This part measures the force of a servo press, to 1% of full scale, with four bonded strain gauges of 6 x 8 mm. It is squeezed by 30 kN, with peaks of 36 kN, 4,800 times a day.

The datum is the front face of the gear case's base. The part seats in a 90 mm recess there, 7 mm deep, and takes six M6 screws from behind on a 72 mm circle. The body tube, 90 mm in the bore, starts at the datum and must be centred on the same recess. A bearing holder sits at 33 mm, 88 mm across, with a spigot of 52 x 3 mm and six M5 screws on 75 mm. A 38 mm locknut turns inside.

A cable post stands 42 mm from the axis on two M3 screws, 11 mm apart, 5 mm ahead of the datum. It reaches forward to 31 mm and must touch only the fixed end. Seen from the front, it stands 42° clockwise from the top, midway between two screws of each circle. Gel will cover the gauges. 300 a year.

All the force has to pass one thin section. I use a tube, 52 mm inside and 54 outside: 30,000 / 166 = 180 N/mm², and 216 at the peak. That strains the gauges well and stays far below the yield of 17-4PH aged to H1025. Roots of 2 mm radius ease the tube into its flanges.

The 16 mm foot is 90 mm across. It sits 7 mm in the base and 9 mm in the tube, so it centres one on the other. Its M6 threads are blind, or the gel would leak out. The 8 mm head takes the holder, whose spigot fits the bore. Its M5 threads run through into the waist, so the holder's screws are sealed with thread-locking compound before the gel goes in.

A flat at 42 mm on the foot seats the post. The head's flat is at 41 mm, 1 mm clear under the post's free end, which would otherwise carry force past the gauges.

Foot, head, bore and gauged tube are turned in one chucking: with a 1 mm wall, any offset between bore and outside would show in the reading.

CAD program (build123d, mm):

```python
"""Load cell. A thin gauged tube between two flanges. Its foot also centres the body tube on the case.

Z = 0 is the foot's rear face, 7 mm behind the datum; Z runs forward and Y up.
"""

from math import cos, radians, sin
from build123d import *

EDGE = 0.5
SLIP = 0.02
PITCH = {2: 0.4, 2.5: 0.45, 3: 0.5, 4: 0.7, 5: 0.8, 6: 1, 8: 1.25}
ROOT_R = 2
TUBE_BORE = 90
FLAT_ANGLE = -42
NOTCH_ANGLE = -FLAT_ANGLE
CELL_X, CELL_FOOT_T, CELL_WEB_L, CELL_HEAD_T = -7, 16, 16, 8
CELL_TAP = 10  # the foot's threads are blind, so that the waist holds its gel
CELL_BORE, CELL_WEB_D, CELL_CIRCLE, CELL_FLAT_H, CELL_HEAD_FLAT_H = 52, 54, 72, 42, 41  # at 30 kN: 180 N/mm2 in the web, 0.78 mV/V from the bridge
CELL_L = CELL_FOOT_T + CELL_WEB_L + CELL_HEAD_T
HOLDER_D = 88
HOLDER_CIRCLE = 75
POST_SCREW_X = 5
POST_SCREW_PITCH = 11
POST_TAP = 7
DOWN = (Align.CENTER, Align.CENTER, Align.MAX)


def polar(r, angle):
    """A point across the axis, at an angle from the top."""
    return (r * sin(radians(angle)), r * cos(radians(angle)))


def bolt_circle(d, count, start=0):
    return [polar(d / 2, start + 360 * k / count) for k in range(count)]


CELL_SCREWS = bolt_circle(CELL_CIRCLE, 6, NOTCH_ANGLE + 30)
HOLDER_SCREWS = bolt_circle(HOLDER_CIRCLE, 6, NOTCH_ANGLE + 30)


def side(angle, height, z=0):
    """A face on the round of a piece: its normal points outward and its x along the axis."""
    return Plane((*polar(height, angle), z), x_dir=(0, 0, 1), z_dir=(*polar(1, angle), 0))


def on(plane, points=((0, 0),)):
    """Mouths of holes in a face."""
    return [plane.location * Pos(*p) for p in points]


def behind(z, points=((0, 0),)):
    """Mouths of holes in a face that looks along -Z."""
    return [Pos(*p, z) * Rot(180, 0, 0) for p in points]


def turn(*outline, mode=Mode.ADD):
    """Revolves an outline of (diameter, z) about Z."""
    with BuildSketch(Plane.XZ) as half:
        Polygon(*[(d / 2, z) for d, z in outline], align=None)
    revolve(half.sketch, Axis.Z, mode=mode)


def ring(bore, d, z0, z1, edge=0.0, mode=Mode.ADD):
    """A ring or disc with its outer edges broken."""
    outside = [(d - 2 * edge, z0), (d, z0 + edge), (d, z1 - edge), (d - 2 * edge, z1)] if edge else [(d, z0), (d, z1)]
    turn((bore, z0), *outside, (bore, z1), mode=mode)


def bore(mouths, d, depth, lead_in=0.0):
    """Flat-bottomed or through holes."""
    with Locations(*mouths):
        Cylinder(d / 2, depth, align=DOWN, mode=Mode.SUBTRACT)
        if lead_in:
            Cone(d / 2, d / 2 + lead_in, lead_in, align=DOWN, mode=Mode.SUBTRACT)


def drill(mouths, d, depth, edge=0.0):
    """Blind holes that end in the drill's point."""
    bore(mouths, d, depth, edge)
    with Locations(*[m * Pos(0, 0, -depth) for m in mouths]):
        Cone(0, d / 2, 0.3 * d, align=DOWN, mode=Mode.SUBTRACT)


def core_drill(m):
    return round(m - PITCH[m] + 0.01, 1)


def tap(mouths, m, depth):
    """Blind threads, drilled three pitches deeper."""
    drill(mouths, core_drill(m), depth + 3 * PITCH[m])
    bore(mouths, m, depth)


def post_screws():
    return [(POST_SCREW_X, s * POST_SCREW_PITCH / 2) for s in (-1, 1)]


head = CELL_FOOT_T + CELL_WEB_L
with BuildPart() as cell:
    ring(CELL_BORE, TUBE_BORE - SLIP, 0, CELL_FOOT_T, EDGE)
    ring(CELL_BORE, CELL_WEB_D, CELL_FOOT_T, head)
    ring(CELL_BORE, HOLDER_D, head, CELL_L, EDGE)
    fillet([e for e in cell.edges().filter_by(GeomType.CIRCLE) if abs(e.radius - CELL_WEB_D / 2) < 1e-3], ROOT_R)
    tap(behind(0, CELL_SCREWS), 6, CELL_TAP)
    bore(behind(head, HOLDER_SCREWS), 5, CELL_HEAD_T)
    for height, z in ((CELL_FLAT_H, 0), (CELL_HEAD_FLAT_H, head)):  # the cable post's seat, and room under its free end
        with Locations(side(NOTCH_ANGLE, height, z)):
            Box(CELL_FOOT_T, TUBE_BORE, 5, align=(Align.MIN, Align.CENTER, Align.MIN), mode=Mode.SUBTRACT)
    tap(on(side(NOTCH_ANGLE, CELL_FLAT_H, -CELL_X), post_screws()), 3, POST_TAP)

result = cell.part
```
